The top of a robot's upper arm has to hold the elbow on both sides. The datum is the middle of the seam to the casting below.

- **Seam:** M8 screws from below at 28 mm fore and aft, 4 to the near side, and 17 fore and aft, 25 to the far side; 5 mm pins 60 to each side; a cable window 42 by 32, 15 to 47 on the near side.
- **Elbow axis J3:** 212.4 up, 67.5 forward. The elbow is 114 wide, and a stop plate on its near side stands 1 mm proud. Far side: reducer flange 92, body 74, twelve M4 on 83. Near side: hollow trunnion, flange 86, pilot 68, six M4 on 77. Both seat 71 from the middle.
- **Motor:** 60 square, 99 long, belt centres 167.4, plate seat 70 from the middle.
- **Cable bracket:** on the near cheek, 73 from the middle, two M4: one 62.9 forward and 124.5 up, one 15.4 forward and 140 up.
- **Folded back,** the forearm still rolls, sweeping a 66 mm radius behind the cheeks, 99 to 189 from J3 along its roll axis. That axis passes 30 under J3 and falls toward the seam by 12° to the rear.

Bending at the seam is about 280 N m, J3's peak 178 N m. 600 a year.

Two cheeks, a hollow root and seats on both flanks make this a cored sand casting in A356. All machining is on the seam and the two flanks, so three sides are enough.

The cheeks start 60 mm from the middle, 3 mm clear of the elbow and 2 mm clear of its stop plate. Each has a 13 mm web and a rim out to 94 mm. That gives a tray for the motor's brake on the far side, with the belt running just clear of its rim, and one for the cables on the near side, and both get covers.

The motor has to lie 167.4 mm from J3. I put it across the crotch, about 53 mm above the seam, where it fills room that the elbow never reaches and stays close to the arm's root.

The rolling forearm needs 66 mm, more than the 60 between cheek and middle. I relieve the cheeks' rear edges to a 68 mm radius, which still leaves about 9 mm of web there. The floor at the seam is 16 mm thick, for M8 threads 14 deep.

The part in build123d (millimetres):

```python
"""Upper arm fork.

The origin is on J2, the shoulder's axis, in the arm's middle plane; the middle of the seam lies at (-2, 0, 181.5).
z points up, square to the seam, -x forward and +y to the far side.
"""

import math
from collections import namedtuple
from functools import cache
from build123d import *

DOWN = (0, 0, -1)
FAR = (0, 1, 0)
NEAR = (0, -1, 0)
REAR = (1, 0, 0)
SIDES = (-1, 1)
UNDER_FACE = (Align.CENTER, Align.CENTER, Align.MAX)
Bolts = namedtuple("Bolts", "places d length grip")  # places lie on the tapped face, z toward the heads
Bore = namedtuple("Bore", "seat steps")  # steps: (diameter, depth under the seat)
Flat = namedtuple("Flat", "seat outline height")  # a milled face or pocket; the seat is its floor


def seat(at, way, x=None):
    return Plane(origin=at, z_dir=way, x_dir=x or (FAR if abs(way[0]) > 0.9 else REAR))


def side_seat(x, y, z):
    return seat((x, y, z), FAR if y > 0 else NEAR)


def polar(radius, angle, centre=(0, 0)):
    return centre[0] + radius * math.cos(math.radians(angle)), centre[1] + radius * math.sin(math.radians(angle))


def ring(pcd, count, start=0):
    return [polar(pcd / 2, start + 360 * k / count) for k in range(count)]


def grid(xs, ys):
    return [(x, y) for x in xs for y in ys]


def both(size):
    return -size, size


def on(plane, spots):
    return [plane.location * Pos(x, y) for x, y in spots]


def beside(y, spots):
    return [side_seat(x, y, z).location for x, z in spots]


def rect(x0, x1, y0, y1, r=3):
    """Outlines are circles (x, y, r) joined by their tangents, anticlockwise; a hollow curve has a negative r."""
    return [(x0 + r, y0 + r, r), (x1 - r, y0 + r, r), (x1 - r, y1 - r, r), (x0 + r, y1 - r, r)]


def belt_centres(length, pitch, teeth):
    small, large = (z * pitch / math.pi for z in teeth)
    free = length - math.pi * (small + large) / 2
    return (free + math.sqrt(free ** 2 - 2 * (large - small) ** 2)) / 4


J2_AHEAD = 100
J2_HEIGHT = 472
UPPER_ARM = 400
ELBOW_OFFSET = 30
FOREARM = 400
LEAN = 10  # the seams of the upper arm lean back
FOOT = Pos(0, 0, 32)  # the height of the robot's mounting face
ARM = FOOT * Pos(-J2_AHEAD, 0, J2_HEIGHT) * Rot(0, LEAN, 0)
ELBOW = FOOT * Pos(-J2_AHEAD, 0, J2_HEIGHT + UPPER_ARM)
WRIST = ELBOW * Pos(-FOREARM, 0, ELBOW_OFFSET)


def lean(x, z, *more):
    """A place measured level and plumb from J2, in the leaning frame of the upper arm."""
    return *polar(math.hypot(x, z), math.degrees(math.atan2(z, x)) + LEAN), *more


DRAFT = math.tan(math.radians(1))
STOCK = 2
LEAD_IN = 0.5
BRACKET_T = 1.5
PITCH = {3: 0.5, 4: 0.7, 5: 0.8, 6: 1, 8: 1.25, 10: 1.5, 12: 1.75}
WASHER = {3: (3.2, 7, 0.5), 4: (4.3, 9, 0.8), 5: (5.3, 10, 1)}  # ISO 7089
COVER_SEAT = 3.5
COVER_SCREW = (4, 10)
Drive = namedtuple("Drive", "side flange pilot pcd screw screws shaft flat plate brake_d brake_h brake_pcd brake_screw boss boss_screw "
                            "pitch teeth belt rim pulley_screw")
LARGE = Drive(80, 10, 70, 90, 6, 4, 19, 1, 6, 86, 20, 78, (4, 20), 32, (5, 6), 5, 40, 12, 1.5, (5, 10))  # J1, J2
MEDIUM = Drive(60, 10, 50, 70, 5, 4, 14, 1, 6, 68, 18, 59, (4, 16), 26, (5, 6), 5, 32, 10, 1.5, (5, 10))  # J3
SMALL = Drive(40, 6, 30, 46, 4, 2, 8, 0.5, 4, 44, 16, 37, (3, 12), 17, (4, 4), 3, 30, 6, 1, (4, 4))  # J4 to J6
Motor = namedtuple("Motor", "drive length encoder grams")
MOTOR = {1000: Motor(LARGE, 125, 28, 2800), 750: Motor(LARGE, 112, 28, 2300), 400: Motor(MEDIUM, 99, 23, 1200), 100: Motor(SMALL, 64, 17, 400)}
WATTS = {1: 1000, 2: 750, 3: 400, 4: 100, 5: 100, 6: 100}
INPUT_TEETH = {1: 60, 2: 48, 3: 40, 4: 48, 5: 30, 6: 30}
BELT_LENGTH = {1: 580, 2: 520, 3: 515, 4: 222, 5: 339, 6: 339}
DRIVE = {j: MOTOR[watts].drive for j, watts in WATTS.items()}
CENTRES = {j: belt_centres(BELT_LENGTH[j], d.pitch, (d.teeth, INPUT_TEETH[j])) for j, d in DRIVE.items()}
Plate = namedtuple("Plate", "outline slots screw taps", defaults=[()])
J3_PLATE = Plate([(-28, -26, 6), (3, -41, 7), (30, -28, 6), (43, 0, 8), (30, 28, 6), (3, 41, 7), (-28, 26, 6)], [(3, -41), (43, 0), (3, 41)], (4, 20))


def clamp_bolts(face, plate, drive):
    return Bolts(on(face, plate.slots), *plate.screw, drive.plate + WASHER[plate.screw[0]][2])


Cup = namedtuple("Cup", "od flange outer body depth output inner hub wave pilot")
J3_CUP = Cup(92, 10, (83, 12, 4, 15), 74, 32, 56, (40, 8, 6, 22.5), 11, 61, 67)  # high-torque size 25 with the long cup
CAP_RIM = 3


def circle_spots(circle):
    return ring(circle[0], circle[1], circle[3])


def circle_bolts(plane, circle, length, grip):
    return Bolts(on(plane, circle_spots(circle)), circle[2], length, grip)


Trunnion = namedtuple("Trunnion", "od flange circle pilot pilot_h bearing shoulder bore")
J3_PIN = Trunnion(86, 6, (77, 6, 4, 0), 68, 12, "6810", 15, 42)
J3_LEAD = (15, 47)
BRACKET_HOLES = grid(both(25), [-14])
ARM_HALF = 69
ARM_EDGE = 4
ARM_FRONT = -40
ARM_REAR = 81
LOWER_SEAM = 83
EXTENSION = 100
UPPER_SEAM = LOWER_SEAM + EXTENSION * math.cos(math.radians(LEAN))
CORE_MID = -2
TOP_FLANGE = 13.5
FORK_FACE = Flat(seat((0, 0, UPPER_SEAM), DOWN), rect(-115, 95, -105, 105), 6)
FORK_BOLTS = Bolts(on(seat((CORE_MID, 0, UPPER_SEAM), DOWN), grid(both(28), [4]) + grid(both(17), [-25])), 8, 25, TOP_FLANGE)
DOWEL_HOLE = (5, 7)
UPPER_DOWELS = grid([CORE_MID], both(60))
ARM_WAY = rect(CORE_MID - 21, CORE_MID + 21, -47, -15, 14)  # for the harness
FORK_R = 60
FORK_LOW = (23, 246, 61)
FORK_IN = 60
FORK_OUT = 94
J3_AT = lean(0, UPPER_ARM)
FORK_CHEEK = [(*J3_AT, FORK_R), lean(-188, 270, -150), lean(*FORK_LOW), lean(-36, 255, 120)]
FORK_SCREWS = [lean(-51, 392, 199), lean(51, 412, 22), lean(-31, 250, 190), lean(76, 265, 20)]
CROTCH = [lean(ARM_FRONT + 6, 150, 6), lean(ARM_REAR - 6, 130, 6), lean(ARM_REAR - 15, 249.5, 15), lean(ARM_FRONT + 49, 241, 49)]
SCOOP_R, SCOOP_TIP, SCOOP_SLOPE = 280, 197, 12
J3_FOLD, ROLL_R = 202, 68  # folded back so far, the forearm rolls within this radius; the cheeks are relieved for it
FOLDED = ARM.inverse() * ELBOW * Rot(0, J3_FOLD, 0) * ELBOW.inverse() * WRIST
J3_LEDGE, J3_SEAT, FORK_TRAY, J3_BELT_SLANT = 70, 71, 73, 18
J3_MOTOR_AT = polar(CENTRES[3], J3_BELT_SLANT - 90, J3_AT)
J3_MOTOR = seat((J3_MOTOR_AT[0], J3_LEDGE, J3_MOTOR_AT[1]), FAR, (J3_AT[0] - J3_MOTOR_AT[0], 0, J3_AT[1] - J3_MOTOR_AT[1]))
J3_FACE, J3_TRUNNION = (side_seat(J3_AT[0], s * J3_SEAT, J3_AT[1]) for s in (1, -1))
FORK_FACES = [Flat(side_seat(-45, s * FORK_OUT, 320), rect(-120, 120, -170, 170), 5) for s in SIDES]
J3_SEATS = [Bore(J3_TRUNNION.offset(FORK_OUT - J3_SEAT), [(J3_PIN.od + 2, FORK_OUT - J3_SEAT), (J3_PIN.pilot, 36)]),
            Bore(J3_FACE.offset(FORK_OUT - J3_SEAT), [(J3_CUP.od + 1, FORK_OUT - J3_SEAT), (J3_CUP.body, 36)])]
J3_POCKET = Flat(J3_MOTOR, [(x, y, r + 2) for x, y, r in J3_PLATE.outline], FORK_OUT - J3_LEDGE)
FORK_COVER_BOLTS = Bolts([p for s in SIDES for p in beside(s * FORK_OUT, [c[:2] for c in FORK_SCREWS])], *COVER_SCREW, COVER_SEAT)
J3_RING_BOLTS = circle_bolts(J3_FACE, J3_CUP.outer, 20, J3_CUP.flange + CAP_RIM)
J3_PIN_BOLTS = circle_bolts(J3_TRUNNION, J3_PIN.circle, 16, J3_PIN.flange)
J3_CLAMPS = clamp_bolts(J3_MOTOR, J3_PLATE, MEDIUM)
FORK_BRACKET = seat((lean(12, 330)[0], -FORK_TRAY, lean(12, 330)[1]), NEAR, (polar(1, J3_BELT_SLANT)[0], 0, polar(1, J3_BELT_SLANT)[1]))
FORK_BRACKET_BOLTS = Bolts(on(FORK_BRACKET, BRACKET_HOLES), 4, 10, BRACKET_T)
TUBE_REAR = 301
TUBE_FRONT = 211


def outline(circles, grow=0):
    if len(circles) == 1:
        return Wire.make_circle(circles[0][2] + grow).moved(Pos(*circles[0][:2]))
    circles = [(x, y, r + grow) for x, y, r in circles]
    pairs = list(zip(circles, circles[1:] + circles[:1]))
    normals = [math.degrees(math.atan2(b[1] - a[1], b[0] - a[0]) - math.acos((a[2] - b[2]) / math.dist(a[:2], b[:2]))) for a, b in pairs]
    edges = []
    for k, (a, b) in enumerate(pairs):
        start, end = normals[k - 1], normals[k]
        sweep = (end - start) % 360 if a[2] > 0 else -((start - end) % 360)
        edges.append(Edge.make_three_point_arc(*(polar(a[2], start + sweep * f, a) for f in (0, 0.5, 1))))
        edges.append(Edge.make_line(polar(a[2], end, a), polar(b[2], end, b)))
    return Wire(edges)


def sketch(circles, plane=Plane.XY, grow=0):
    return plane * Face(outline(circles, grow))


def slab(circles, *levels, plane=Plane.XY):
    """A solid through an outline at levels (height, how much the outline has grown there)."""
    return Solid.make_loft([plane.offset(height) * outline(circles, grow) for height, grow in levels], ruled=True)


def across(circles, y0, y1, grow=0, taper=0):
    """A side outline (x, z) from y0 to y1."""
    return slab(circles, (-y0, grow), (-y1, grow - taper * abs(y1 - y0)), plane=Plane.XZ)


def drawn(circles, half, edge=0, grow=0):
    """A side outline with draft both ways from the parting at y = 0, and its two rims rounded."""
    rise = DRAFT * half / 2
    solid = slab(circles, (-half, grow - rise), (0, grow + rise), (half, grow - rise), plane=Plane.XZ)
    return solid.fillet(edge, [e for e in solid.edges() if abs(e.center().Y) > half - 0.01]) if edge else solid


def block(x0, x1, y0, y1, z0, z1):
    return Solid.make_box(x1 - x0, y1 - y0, z1 - z0, Plane((x0, y0, z0)))


def rod(radius, z0, z1, plane=Plane.XY):
    return Solid.make_cylinder(radius, z1 - z0, plane.offset(z0))


def turned(profile, plane=Plane.XY):
    """A profile (r, z) or (r, z, fillet radius), revolved about the plane's normal."""
    face = Face(Wire.make_polygon([(p[0], 0, p[1]) for p in profile]))
    for r, z, radius in (p for p in profile if len(p) == 3):
        face = face.fillet_2d(radius, [face.vertices().sort_by_distance((r, 0, z))[0]])
    return plane * Solid.revolve(face, 360, Axis.Z)


def cored(bore, through=True, steps=None):
    """What the core leaves of a bore: all of it but the machining stock."""
    profile, top = [(0, 6)], 6
    for k, (d, depth) in enumerate(bore.steps[:steps]):
        floor = -depth + (0 if through and k == len(bore.steps) - 1 else STOCK)
        profile, top = profile + [(d / 2 - STOCK, top), (d / 2 - STOCK, floor)], floor
    return turned(profile + [(0, top)], bore.seat)


def cut(*solids):
    add(list(solids), mode=Mode.SUBTRACT)


def mill(*flats):
    for flat in flats:
        extrude(sketch(flat.outline, flat.seat), flat.height, dir=flat.seat.z_dir, mode=Mode.SUBTRACT)


def bore_out(*bores):
    for bore in bores:
        profile, top = [(0, 0)], 0
        for d, depth in bore.steps:
            profile, top = profile + [(d / 2 + LEAD_IN, top), (d / 2, top - LEAD_IN), (d / 2, -depth)], -depth
        cut(turned(profile + [(0, top)], bore.seat))


def drill(places, d, depth):
    with Locations(*places):
        Cylinder(d / 2, depth, align=UNDER_FACE, mode=Mode.SUBTRACT)


def tap_depth(bolts):
    return math.ceil(bolts.length - bolts.grip + 1.5 * PITCH[bolts.d])


def tap(*patterns, depth=None):
    for bolts in patterns:
        drill(bolts.places, bolts.d, depth or tap_depth(bolts))


def tray(cheek, screws, y0, y1):
    """The hollow of a cheek, inside its rim and screw bosses."""
    bosses = [across([(x, z, 6.5), (*polar(12, way, (x, z)), 9)], y0 * 0.9, y1 * 1.1) for x, z, way in screws]
    return across(cheek, y0, y1, -6).cut(*bosses)


@cache
def fork_skin():
    tip = lean(ARM_FRONT, SCOOP_TIP)
    scoop = Plane(Pos(tip[0], 0, tip[1]) * Rot(0, SCOOP_SLOPE - LEAN, 0) * Pos(-SCOOP_R, 0, 0))
    with BuildPart() as skin:
        add(drawn(CROTCH, ARM_HALF, ARM_EDGE) & drawn(rect(-130, 110, UPPER_SEAM - STOCK, 400), 75))
        cut(rod(SCOOP_R, -20, 110, scoop) & block(-150, 0, -FORK_IN, FORK_IN, 150, 350))
        add([across(FORK_CHEEK, s * FORK_IN, s * (FORK_OUT + STOCK), 0.3, DRAFT) for s in SIDES])
    return skin.part


@cache
def fork_room():
    inside = [lean(-14, 210, 12), lean(62, 196, 12), lean(64, 249, 10), lean(12, 246, 36)]
    with BuildPart() as room:
        add(across(inside, 5 - FORK_IN, FORK_IN - 5) & block(-100, 100, -100, 100, UPPER_SEAM + 16, 400))
        add([tray(FORK_CHEEK, FORK_SCREWS, s * FORK_TRAY, s * (FORK_OUT + 6)) for s in SIDES])
        add([across([lean(22, 238, 38)], 10 - FORK_IN, -FORK_TRAY - 2), rod(4.5, -24, 6, Plane(J3_MOTOR.location * Pos(*J3_LEAD)))])
        add(slab(rect(-33, 33, -32, 32, 6), (-15, 0), (5, 0), plane=J3_MOTOR))
        add(slab(J3_POCKET.outline, (STOCK, -STOCK), (15, -STOCK), plane=J3_MOTOR))
        add(slab(ARM_WAY, (UPPER_SEAM - 8, 0), (UPPER_SEAM + 4, 0), (UPPER_SEAM + 20, 6)))
        add([cored(bore) for bore in J3_SEATS])
        add([FOLDED * (rod(ROLL_R, TUBE_FRONT, TUBE_REAR + 3, seat((0, 0, 0), REAR)) & block(0, FOREARM, *sorted((s * 50, s * 70)), -70, 70)) for s in SIDES])
    return room.part


with BuildPart() as fork:
    add(fork_skin())
    cut(fork_room())
    mill(FORK_FACE, *FORK_FACES, J3_POCKET)
    bore_out(*J3_SEATS)
    tap(FORK_BOLTS, FORK_COVER_BOLTS, J3_PIN_BOLTS, J3_CLAMPS, FORK_BRACKET_BOLTS)
    tap(J3_RING_BOLTS, depth=J3_SEAT - FORK_IN)
    drill(on(FORK_FACE.seat, UPPER_DOWELS), *DOWEL_HOLE)

result = fork.part
```
